The rear body shell of a robot is screwed at its foot from outside, and must come off without reaching inside. Two of these parts, 80 mm apart, hold it to the deck.

- Deck: level, 4 mm thick. For each part it has two M4 threads, 19 and 31 mm in from the shell's inner face at deck level.
- Shell: 3 mm plastic, leaning inward by 2.8 degrees as it rises. It has a 4.5 mm hole for an M4 screw, 19 mm above the deck.
- A foam rim stands on the deck 40 mm in from the shell; stay clear of it.
- Someone pushing the dead robot by its body may put 90 N on one fixing.
- Damp, with occasional disinfectant.
- 400 a year.

Since the screw comes from outside and no hand can hold a nut, the thread has to be in the part. A bent angle of 4 mm 5052-H32 gives it 5.7 turns of M4, with no insert or welded nut. It is laser-cut, bent once, tapped in a jig and anodised.

The upright leg leans 2.8 degrees, so the shell lies flat on it and is not pulled out of shape by the screw. It is 28 mm high, with the thread at 19. The foot is 38 mm long and ends 2 mm before the rim. Its two 4.5 mm holes at 19 and 31 mm lie well past the bend, which ends at about 8, and leave room between the screw heads.

The part is 20 mm wide. 90 N at 17 mm above the middle of the foot gives 1.5 N·m. Beside the first foot hole 15.5 × 4² / 6 = 41 mm³ remain, so that is 37 MPa, a small part of the yield.

The part in FreeCAD (millimetres):

```python
"""Rear cleat."""

import math

import FreeCAD as App
import Part
from FreeCAD import Vector

CLEAR = {3: 3.4, 4: 4.5, 5: 5.5, 6: 6.6, 8: 9}
PLATE_T = 4
WAIST_TOP = 367
BODY_LOW = WAIST_TOP + PLATE_T
BODY_TOP = 945
LEAN_IN = 28
LEAN = math.degrees(math.atan(LEAN_IN / (BODY_TOP - BODY_LOW)))
CLEAT = (38, 20, 28)
CLEAT_HOLE_UP = 19
CLEAT_SCREWS = (19, 31)


def cos(degrees):
    return math.cos(math.radians(degrees))


def tan(degrees):
    return math.tan(math.radians(degrees))


def round_edge(shape, point, radius):
    """Fillet the edge whose middle is at point."""
    edges = [e for e in shape.Edges if e.CenterOfMass.distanceToPoint(point) < 0.001]
    return shape.makeFillet(radius, edges)


def cleat(lean, hole):
    foot, width, height = CLEAT
    t, slope = PLATE_T, tan(lean)
    heel = Vector(0, 0, 0)
    inside = Vector(t / cos(lean) + t * slope, 0, t)
    top = Vector(t / 2 / cos(lean) + height * slope, 0, height)
    across = Vector(1, 0, -slope).normalize() * (t / 2)

    points = [heel, Vector(foot, 0, 0), Vector(foot, 0, t), inside, top + across, top - across]
    section = Part.Face(Part.makePolygon(points + [heel]))
    section.translate(Vector(0, -width / 2, 0))
    angle = section.extrude(Vector(0, width, 0))
    angle = round_edge(angle, inside, t)
    angle = round_edge(angle, heel, 2 * t)

    drills = [Part.makeCylinder(CLEAR[4] / 2, t, Vector(x, 0, 0)) for x in CLEAT_SCREWS]
    drills.append(Part.makeCylinder(hole / 2, t + 1, Vector(CLEAT_HOLE_UP * slope, 0, CLEAT_HOLE_UP), Vector(1, 0, -slope)))
    return angle.cut(drills)


def make_rear_cleat():
    return cleat(LEAN, 4)


result = make_rear_cleat()
Part.show(result)
```
